Keeps rain and dirt out of the open end of a handlebar master cylinder, where the pushrod goes in.

- Datum: the cylinder's end face; depths run inwards.
- Mouth: 21 mm across, with a groove 22 mm across and 1.1 mm wide that begins at 2.5 mm.
- Behind it: a circlip from 5.5 mm, open to about 12.8 mm in the middle; a washer with a 10 mm hole from 6.5 mm; the piston's end at 8 mm.
- Drain: a 2 mm hole in the mouth's underside, from 4.5 to 6.5 mm. The room behind the piston breathes through it, so the seal must leave it open.
- Rod: 6 mm, moving in and out by 11 mm and sideways by about 0.1 mm at the washer. At full stroke its thread and spanner flats come in as far as 5.5 mm, and the lip must not meet them.
- Must come out by hand for service. No pressure; traces of brake fluid.
- 400 a year.

The thread comes in to 5.25 mm, so a lip in the plane of the groove would be cut by it. The lip therefore sits at the end of a sleeve that reaches inwards through circlip and washer. It touches the rod between 6.8 and 7.5 mm, always on plain shank and still 0.5 mm short of the piston. The rod also moves least sideways there.

The part is one compression moulding in EPDM, which tolerates brake fluid. A 1 mm web, 22 mm across, snaps into the groove and can be pulled out again. Behind it a rim reaches 1 mm further in, to 4.5 mm, where the drain begins. Its wall is 2.3 mm thick; it is 0.3 mm oversize on the radius and seals against the mouth.

The lip's hole is 5.4 mm, a squeeze of 0.3 mm all round on the 6 mm rod. The rest of the sleeve clears the rod by 0.2 mm or more, so only the lip drags. Its wall is about 1 mm.

CAD program (FreeCAD, mm):

```python
"""Dust seal. Its web's edge sits in a groove of the mouth. A sleeve carries the lip further in than the rod's thread ever comes.
Z = 0 is the web's outer face, 2.5 mm inside the cylinder's end face; inwards is -Z."""

import FreeCAD as App
import Part
from FreeCAD import Vector

MOUTH_D = 21
GROOVE_D = 22
ROD_D = 6
WIPER_HOLE = 7.4
WIPER_L, WIPER_WEB, WIPER_RIM, WIPER_SQUEEZE, SLEEVE_L, SLEEVE_LIP = 2, 1, 2, 0.3, 5, 0.7

hole, throat, lip = WIPER_HOLE / 2, ROD_D / 2 + 0.2, ROD_D / 2 - WIPER_SQUEEZE


def ring(outer, inner, length):
    base = Vector(0, 0, -length)
    return Part.makeCylinder(outer, length, base).cut(Part.makeCylinder(inner, length, base))


rim = ring(MOUTH_D / 2 + WIPER_SQUEEZE, MOUTH_D / 2 - WIPER_RIM, WIPER_L)
web = ring(GROOVE_D / 2, hole, WIPER_WEB)

profile = [(hole, 0), (throat, WIPER_WEB - SLEEVE_L), (lip, SLEEVE_LIP - SLEEVE_L), (lip, -SLEEVE_L),
           (throat + WIPER_WEB, -SLEEVE_L), (hole + WIPER_WEB, 0), (hole, 0)]
outline = Part.makePolygon([Vector(r, 0, z) for r, z in profile])
sleeve = Part.Face(outline).revolve(Vector(0, 0, 0), Vector(0, 0, 1), 360)

result = rim.fuse(web).fuse(sleeve).removeSplitter()
Part.show(result)
```
